Two 6205 ball bearings (25 × 52 × 15) carry the sprocket shaft of a tracked robot. Their inner rings are pressed on the shaft against a collar 18.0 long and 31 in diameter. The outer rings slide by hand in a housing bored to 52.01, between a shoulder and a circlip, with 0.3 mm of float.

When the shaft with both bearings is pushed in or pulled out, only one outer ring is pushed. The other bearing must then follow without the force going through the balls. Design what goes between the outer rings; it is put on before the second bearing. Count on 1 kN. The space is sealed and greased. Two shafts a machine, 150 machines a year.

The force has to pass from one outer ring to the other, so a plain ring between them is enough. Its length decides whether it works. The inner rings stand 18.0 mm apart on the collar. A longer ring would push the outer rings apart and load the balls all the time. I make it 17.9 mm, so it starts to push only after 0.1 mm of movement.

The outside is 51.8 mm, which slides freely in the 52.01 mm bore. The inside is 47 mm, 8 mm clear of the collar all round, so it touches nothing that turns with the shaft. That leaves a wall of 2.4 mm. The bearings' outer corners are rounded by up to 1.5 mm, so the ring may touch them only between 47 and 49 mm diameter. That is 151 mm², and 1 kN gives at most 6.6 MPa.

Aluminium 6061 is ample for that and needs no coating in grease. The ring is turned and parted from tube, with a 0.5 mm chamfer outside to enter the bore.

The model, in OpenSCAD:

```openscad
// Drive spacer.

$fn = 96;

B6205 = [25, 52, 15];
SPACER_SHORT = 0.1;  // a ring between the outer rings is so much shorter than the collar between the inner ones
BEARING_ZS = [9, 42];  // from the housing's flange face
DRIVE_SPACER = [47, B6205[1] - 0.2, BEARING_ZS[1] - BEARING_ZS[0] - B6205[2] - SPACER_SHORT];

// A half section (radius, z), ready to revolve about Z.
module tube_profile(bore, outside, low, high, edge = 0.5) {
    polygon([
        [bore / 2, low],
        [outside / 2 - edge, low],
        [outside / 2, low + edge],
        [outside / 2, high - edge],
        [outside / 2 - edge, high],
        [bore / 2, high]
    ]);
}

// a pair of bearings is pushed in and out through it, not through its balls
module bearing_spacer(bore, outside, long) {
    rotate_extrude()
        tube_profile(bore, outside, 0, long);
}

bearing_spacer(DRIVE_SPACER[0], DRIVE_SPACER[1], DRIVE_SPACER[2]);
```
